A gripper's cable and air hose wear out first, so they plug in at the robot's elbow. This part holds the two connectors there.

It screws to a milled seat on the elbow's right side, 37 mm along the arm and 64 mm high. Two M5 threads, one above the other and 24 mm apart, lie 14 mm from the seat's rear edge; measure everything from the point midway between them. The connectors are an M12 socket with an M16×1.5 thread and a push-in union with M14×1.5. Both have 19 mm hexagons, reach 20 mm behind their mounting face, and must be plugged from the front, with that face 22 mm ahead of the datum.

Expect a 100 N tug on a snagged lead, and hose water. 1,500 a year.

Two connectors facing forward off a side wall ask for a small angle. I cut it from 4 mm DC01 steel by laser, bend it once, tap it, plug both threads and powder coat it.

The foot, 56 × 32 mm, stays inside the milled seat. The upright stands 36 mm out from the elbow. Both threads sit 22 mm out: a hexagon's corner then comes no nearer than 11 mm to the wall, clear of the 8 mm outer radius of the bend.

The connectors are 26 mm apart, which leaves 4 mm between the hexagons' corners. The sheet gives each 1.5 mm pitch thread 2.7 turns, enough for a panel connector that is tightened against its hexagon.

A straight tug of 100 N at 22 mm bends the 56 × 4 mm root with 2.2 Nm, about 15 MPa. The foot screws go in before the connectors, whose rear ends partly cover them.

The model, in CadQuery:

```python
"""Socket bracket. The origin lies on the seat's plane, 22 mm ahead of the point midway between the foot's screws; x runs down, y out from the elbow and z back along the arm."""

import cadquery as cq

SHEET = 4
OUTLET_FOOT, OUTLET = 32, (56, 36, 8)  # foot length; plate width, depth and corner radius
TOOL_SOCKET_TAP, TOOL_AIR_TAP = (16, (-13, 22)), (14, (13, 22))  # d, spot
OUTLET_FEET = [(-12, 22), (12, 22)]


def angle_bracket(blank, t, foot_long, foot_spots, foot_hole=5.5):
    """The blank with a foot bent up along its edge y = 0, at an inner radius of one thickness."""
    width, depth, corner = blank
    bracket = (
        cq.Workplane("YZ")
        .moveTo(depth, 0)
        .lineTo(2 * t, 0)
        .tangentArcPoint((0, 2 * t), relative=False)
        .lineTo(0, foot_long)
        .lineTo(t, foot_long)
        .lineTo(t, 2 * t)
        .tangentArcPoint((2 * t, t), relative=False)
        .lineTo(depth, t)
        .close()
        .extrude(width / 2, both=True)
        .edges("|Z and >Y")
        .fillet(corner)
    )
    screws = cq.Workplane("XZ").pushPoints(foot_spots).circle(foot_hole / 2).extrude(-t)
    return bracket.cut(screws)


bracket = angle_bracket(OUTLET, SHEET, OUTLET_FOOT, OUTLET_FEET)
for d, spot in (TOOL_SOCKET_TAP, TOOL_AIR_TAP):
    bracket = bracket.cut(cq.Workplane("XY").center(*spot).circle(d / 2).extrude(SHEET))

result = bracket
```
